Inside the padded hip belt of a shoulder support, one piece has to join the two struts that stand on the belt, so that their sideways moments cancel across the back; 500 are needed a year. From the spine's middle line the belt's outer face runs straight for 19 mm, bends 35° at 135 mm radius, runs straight for 42 mm and bends on at 80 mm radius, its sides leaning in 7°; the piece lies under 1 mm of cloth, in 5 mm of foam, within the belt's height of 124 mm. On each side a bracket is held by two M5 screws from outside, 8 and 27 mm into the 42 mm straight and about 42 mm above the belt's lower edge, with no access from inside once the belt is sewn, and each strut presses down with 150 N up to 80 mm outboard of its screws, while the belt must still spring open to be put on.

I make it a band of 2.5 mm 6061-T6, laser-cut flat and rolled to the belt's curve. The screws need threads that stay put inside sewn cloth, so each place gets a 6.4 mm hole for a self-clinching M5 nut.

The height changes along the band. Across the spine it is only 20 mm, so that it flexes when the belt is opened. Edgewise it still carries the struts: 150 N × 80 mm = 12 N m on a section modulus of 167 mm³ gives 72 MPa. Along the 42 mm straights it grows to 68 mm, from 12 to 80 mm above the belt's edge, which spreads the brackets' load over the hip. The nut holes are the hot spot, at an estimated 175 MPa, still to be tested.

It ends 8° into the next bend, with an 8 mm straight that narrows to 40 mm and has 6 mm corners, so the front of the belt stays soft.

The model, in FreeCAD:

```python
"""Belt stiffener."""

import math
import FreeCAD as App
import Part
from FreeCAD import Vector

CANVAS = 1
BELT_H = 124
BELT_BACK = -118  # outer face at the spine
BELT_LEAN = 7  # its sides lean in toward the waist
BELT_PLAN = [(19, 35, 135), (42, 55, 80), (4, 30, 90), (22, 60, 80)]  # run, angle, radius: spine to front
BELT_END = 32
STIFFENER_T, STIFFENER_END = 2.5, 8  # an aluminium band round the back, which ends so many degrees into the bend at the hip
STIFFENER_SPINE, STIFFENER_HIP, STIFFENER_TIP = (33, 53), (12, 80), (26, 66)  # heights of its two edges
TAB_Z = 43
TAB_SCREWS = (10, 29)
CLINCH_HOLE = 6.4


def sin(degrees):
    return math.sin(math.radians(degrees))


def cos(degrees):
    return math.cos(math.radians(degrees))


def tan(degrees):
    return math.tan(math.radians(degrees))


def frame(origin, x_dir, z_dir):
    return App.Placement(origin, App.Rotation(x_dir, z_dir.cross(x_dir), z_dir))


def polygon(points):
    return Part.makePolygon(points + points[:1])


def crossing(edge, x, skew):
    """Where the ruling that starts at x on the middle line crosses an edge of the blank."""
    for a, b in zip(edge, edge[1:]):
        start, end = (p.x - p.y * tan(skew) for p in (a, b))
        if x <= end + 1e-6:
            return a + (b - a) * ((x - start) / (end - start))
    return edge[-1]


class Strip:
    """Flat stock that runs straight and is folded round: webbing, cloth, foam or sheet metal.

    In the flat, x runs along it from the start and y across it. A fold turns toward "up".
    """

    def __init__(self, start, heading, up, thick):
        self.at, self.way, self.up = start, heading, up
        self.thick, self.length = thick, 0
        self.flats, self.rulings = [self.plane()], []

    def plane(self):
        """Where the flat's origin and axes lie for the straight that is being laid."""
        return frame(self.at - self.way * self.length, self.way, self.up)

    def run(self, length):
        self.at, self.length = self.at + self.way * length, self.length + length
        return self

    def fold(self, angle, radius, skew=0):
        """Folds round an inner radius; skew turns the line of the fold away from square."""
        middle = radius + self.thick / 2
        axis = self.up.cross(self.way) * cos(skew) + self.way * sin(skew)
        centre, arc = self.at + self.up * middle, middle * math.radians(angle)
        steps, rulings = 3 + int(angle / 15), [(self.length, skew, self.plane())]
        turn = App.Rotation(axis * -1, angle / steps)
        for _ in range(steps):
            self.at = centre + turn.multVec(self.at - centre) + axis * (arc * tan(skew) / steps)
            self.way, self.up = turn.multVec(self.way), turn.multVec(self.up)
            self.length += arc / cos(skew) / steps
            rulings.append((self.length, skew, self.plane()))
        self.rulings.append(rulings)
        self.flats.append(self.plane())
        return self

    def level(self, z):
        """Corners of a blank whose edge comes to lie at height z."""
        rulings = [r for fold in self.rulings for r in fold]
        rulings = [(0, 0, self.flats[0]), *rulings, (self.length, rulings[-1][1], self.flats[-1])]
        corners = []
        for x, skew, plane in rulings:
            ruling = plane.Rotation.multVec(Vector(tan(skew), 1, 0))
            y = (z - plane.multVec(Vector(x, 0, 0)).z) / ruling.z
            corners.append(Vector(x + y * tan(skew), y, 0))
        return corners

    def solid(self, edges):
        """The folded strip, cut to a blank between two edges, the one with the lower y first."""
        low, high = Vector(0, 0, -self.thick / 2), Vector(0, 0, self.thick / 2)

        def section(x, skew, plane):
            a, b = (crossing(edge, x, skew) for edge in edges)
            return polygon([plane.multVec(p) for p in (a + low, b + low, b + high, a + high)])

        starts = [[edge[0] for edge in edges]]
        ends = []
        for fold in self.rulings:
            ends.append([crossing(edge, *fold[0][:2]) for edge in edges])
            starts.append([crossing(edge, *fold[-1][:2]) for edge in edges])
        ends.append([edge[-1] for edge in edges])

        parts = []
        for plane, start, end in zip(self.flats, starts, ends):
            corners = [plane.multVec(p + low) for p in start + end[::-1]]
            parts.append(Part.Face(polygon(corners)).extrude(plane.Rotation.multVec(high - low)))
        for fold in self.rulings:
            parts.append(Part.makeLoft([section(*ruling) for ruling in fold], True, False, False, 8))
        return parts[0].multiFuse(parts[1:]).removeSplitter()


def belt_layer(inset, thick, folds=len(BELT_PLAN), end=BELT_END):
    """The right half of a layer whose outer face lies inset under the belt's."""
    strip = Strip(Vector(0, BELT_BACK + inset + thick / 2, BELT_H / 2), Vector(1, 0, 0), Vector(0, 1, 0), thick)
    for run, angle, radius in BELT_PLAN[:folds]:
        strip.run(run).fold(angle, radius - inset - thick, BELT_LEAN)
    return strip.run(end)


def belt_facet(number, z):
    """The outer face of a straight of the belt at height z: origin where it begins, x level, z outward."""
    x, skew, plane = belt_layer(0, CANVAS).rulings[number - 1][-1]
    start = plane.multVec(Vector(x, 0, -CANVAS / 2))
    ruling = plane.Rotation.multVec(Vector(tan(skew), 1, 0))
    inward = plane.Rotation.multVec(Vector(0, 0, 1))
    return frame(start + ruling * ((z - start.z) / ruling.z), inward.cross(Vector(0, 0, 1)), inward * -1)


def bracket_frame():
    """The underside of the bracket's tab, which the two screws hold, turned on the belt so that the bracket's outer end, where the strut stands, lies along x.

    Its origin lies 2 mm before the 42 mm straight, and TAB_SCREWS count from there.
    """
    facet, x = belt_facet(1, TAB_Z), Vector(1, 0, 0)
    outward = facet.Rotation.multVec(Vector(0, 0, 1))
    return frame(facet.multVec(Vector(-2, 0, 0)), x - outward * outward.dot(x), outward)


BRACKET = bracket_frame()


def screw_holes(d):
    outward = BRACKET.Rotation.multVec(Vector(0, 0, 1))
    return [Part.makeCylinder(d / 2, 6, BRACKET.multVec(Vector(x, 0, -5)), outward) for x in TAB_SCREWS]


def belt_stiffener():
    """Low at the spine, so that it springs open; high at the hips, where it spreads the struts' load."""
    run, _, radius = BELT_PLAN[1]
    strip = belt_layer(CANVAS, STIFFENER_T, 1, run).fold(STIFFENER_END, radius - CANVAS - STIFFENER_T, BELT_LEAN).run(8)
    facet = len(strip.rulings[0])  # the corner where the bracket's straight begins
    corners = [(STIFFENER_SPINE, 0), (STIFFENER_SPINE, 1), (STIFFENER_HIP, facet), (STIFFENER_HIP, facet + 1), (STIFFENER_TIP, -1)]
    edges = [[strip.level(heights[side])[k] for heights, k in corners] for side in (1, 0)]
    solid = strip.solid(edges)
    tips = [strip.flats[-1].multVec(edge[-1]) for edge in edges]
    solid = solid.makeFillet(6, [e for e in solid.Edges if any((e.CenterOfMass - tip).Length < 0.01 for tip in tips)])
    return solid.cut(screw_holes(CLINCH_HOLE))


half = belt_stiffener()

result = half.fuse(half.mirror(Vector(0, 0, 0), Vector(1, 0, 0))).removeSplitter()
Part.show(result)
```
